- Job: upright at one corner of a rail-riding robot, guiding two wheel modules that slide 25 mm vertically.
- Datum: x and y from the robot's centre, z from the rail top.
- Frame wall: its face is at y 231, z 505 to 830, and ends at x 323. M5 holes at x 314, z 550, 620, 775; on the same x a 5 mm locating hole at z 520 and an upright locating slot, 5.1 mm wide, at z 790.
- Guide rails, 12 x 70 mm, three M3 screws at 25 pitch, centred on y 252.5; the carriages on them are 27 wide. First module: backs on x 308, facing the centre, z 322.5, 532.5, 702.5. Second: backs on x 320, facing away, z 227.5, 452.5.
- Load: each module pushes 680 N sideways, shared with a second post.
- Room: x 298 to 333, y 228.5 to 273; 10 mm lips on the rail below.
- A gripper rises past y 228.5 and may arrive off line.
- 2,000 a year, dry hall.

Two sets of rails stand back to back, only 12 mm apart, so the section is an I with the rails on both sides of its web. It is constant over 780 mm, which suits an extrusion in 6063-T6.

The web is extruded 14 mm thick. Seats milled 1 mm deep on each side set the rails' backs 12 mm apart and give the rails true faces, free of the extrusion's tolerance. Each seat is 13 mm wide for a 12 mm rail, which is pushed against the inner flank.

The flange at the wall is 7 mm thick and 31 wide, for a broad footing: 23 mm of it bears, as the wall ends at x 323. M5 screws pass through the web's full depth from outside, their heads sunk 5.5 mm. Two dowel holes, 12 mm deep, set the post's place.

The foot ends at z 20, clear of the lips. Its inner face is bevelled 6 mm over 24 mm of height, to lead the gripper in. The ends' edges are broken 0.3 mm.

The part in build123d (millimetres):

```python
"""Left post."""

from build123d import *

LONG_FACE = 238
WALL_W = -7  # the walls' outer face
SIDE_Y = LONG_FACE + WALL_W
EDGE_BREAK, POST_R = 0.3, 0.5  # chamfer on the cut edges that a hand meets, and radius on the extruded corners
POST_Z0, POST_Z1 = 20, 800
POST_X0, POST_X1, POST_Y, POST_LIP = 304, 331, 272, 5
POST_FLANGE = (300, 7)  # inner edge and thickness of the flange that makes the post an I
WEB_X0, WEB_X1, WEB_STOCK = 308, 320, 1  # the rails' milled seats, and how far the extruded web stands over them
WEB_X = (WEB_X0 + WEB_X1) / 2
POST_SCREW_Z, POST_COUNTERBORE = (550, 620, 775), (10, 5.5)
POST_DOWEL_Z = (520, 790)
DOWEL_D = 5
DOWEL_DEEP = 11
POST_LEAD_IN = (6, 24)  # for the rising gripper
CLEAR = {3: 3.4, 4: 4.5, 5: 5.5, 6: 6.6, 8: 9}  # clearance holes
RAIL_W = 12
RAIL_PITCH = 25
RAIL_Y = 252.5
RAIL_SEAT = (13, 80, 4.5)  # the rail is pushed against its inner flank
LONG_BLOCK_V, SHORT_BLOCK_V = (310, 520, 690), (215, 440)  # heights of the first and the second module's carriages when lowered; by its lowest ones the first module braces both posts' legs
STROKE = 25
HIGH = (Align.CENTER, Align.CENTER, Align.MAX)
X = Vector(1, 0, 0)
Z = Vector(0, 0, 1)


def holes(plane, spots, diameter, depth):
    """Holes that go in from a plane."""
    with Locations(plane), Locations(*spots):
        Cylinder(diameter / 2, depth, align=HIGH, mode=Mode.SUBTRACT)


def counterbored(plane, spots, diameter, head, sunk, depth):
    with Locations(plane), Locations(*spots):
        CounterBoreHole(diameter / 2, head / 2, sunk, depth)


def rail_holes(block_heights):
    return [v + STROKE / 2 + k * RAIL_PITCH for v in block_heights for k in (-1, 0, 1)]


FLANGE_Y = SIDE_Y + POST_FLANGE[1]
POST_SECTION = [
    (WEB_X0 - WEB_STOCK, FLANGE_Y), (POST_FLANGE[0], FLANGE_Y), (POST_FLANGE[0], SIDE_Y), (POST_X1, SIDE_Y),
    (POST_X1, FLANGE_Y), (WEB_X1 + WEB_STOCK, FLANGE_Y), (WEB_X1 + WEB_STOCK, POST_Y - POST_LIP), (POST_X1, POST_Y - POST_LIP),
    (POST_X1, POST_Y), (POST_X0, POST_Y), (POST_X0, POST_Y - POST_LIP), (WEB_X0 - WEB_STOCK, POST_Y - POST_LIP),
]  # fmt: skip
POST_BEVEL = [(SIDE_Y + POST_LEAD_IN[0], POST_Z0), (SIDE_Y, POST_Z0 + POST_LEAD_IN[1])]
DOWEL_PILOT = (DOWEL_D - 0.2, DOWEL_DEEP + 1)
RAIL_SIDES = ((WEB_X0, -1, LONG_BLOCK_V), (WEB_X1, 1, SHORT_BLOCK_V))  # floor of the seats, the way they face, heights of the carriages


def rail_seats(x, block_heights):
    with BuildSketch(Plane.YZ.offset(x), mode=Mode.PRIVATE) as seats:
        with Locations(*[(RAIL_Y + (RAIL_SEAT[0] - RAIL_W) / 2, v + STROKE / 2) for v in block_heights]):
            RectangleRounded(*RAIL_SEAT)
    return seats.sketch


def post_section():
    with BuildSketch(Plane.XY.offset(POST_Z0), mode=Mode.PRIVATE) as section:
        Polygon(*POST_SECTION, align=None)
        fillet(section.vertices(), POST_R)
    return section.sketch


foot, top = map(Vector, POST_BEVEL)
with BuildPart() as post:
    extrude(post_section(), POST_Z1 - POST_Z0, dir=Z)
    chamfer(post.edges().filter_by(Plane.XY), EDGE_BREAK)
    with BuildSketch(Plane.YZ.offset(POST_FLANGE[0])):
        Polygon((SIDE_Y, POST_Z0), foot + X * EDGE_BREAK, foot + (top - foot).normalized() * EDGE_BREAK, top, align=None)
    extrude(amount=POST_X1 - POST_FLANGE[0], mode=Mode.SUBTRACT)
    for x, s, heights in RAIL_SIDES:
        extrude(rail_seats(x, heights), WEB_STOCK, dir=s * X, mode=Mode.SUBTRACT)
    holes(Plane.YZ.offset(POST_X1), [(RAIL_Y, z) for z in rail_holes(LONG_BLOCK_V + SHORT_BLOCK_V)], 3, POST_X1 - POST_X0)
    counterbored(Plane.ZX.offset(POST_Y), [(z, WEB_X) for z in POST_SCREW_Z], CLEAR[5], *POST_COUNTERBORE, POST_Y - SIDE_Y)
    (pilot, deep), inside, dowels = DOWEL_PILOT, Plane.XZ.offset(-SIDE_Y), [(WEB_X, z) for z in POST_DOWEL_Z]
    holes(inside, dowels, DOWEL_D, deep)
    with Locations(inside.offset(-deep)), Locations(*dowels):  # the drill's point
        Cone(0, pilot / 2, 0.3 * pilot, align=HIGH, mode=Mode.SUBTRACT)

result = post.part
```
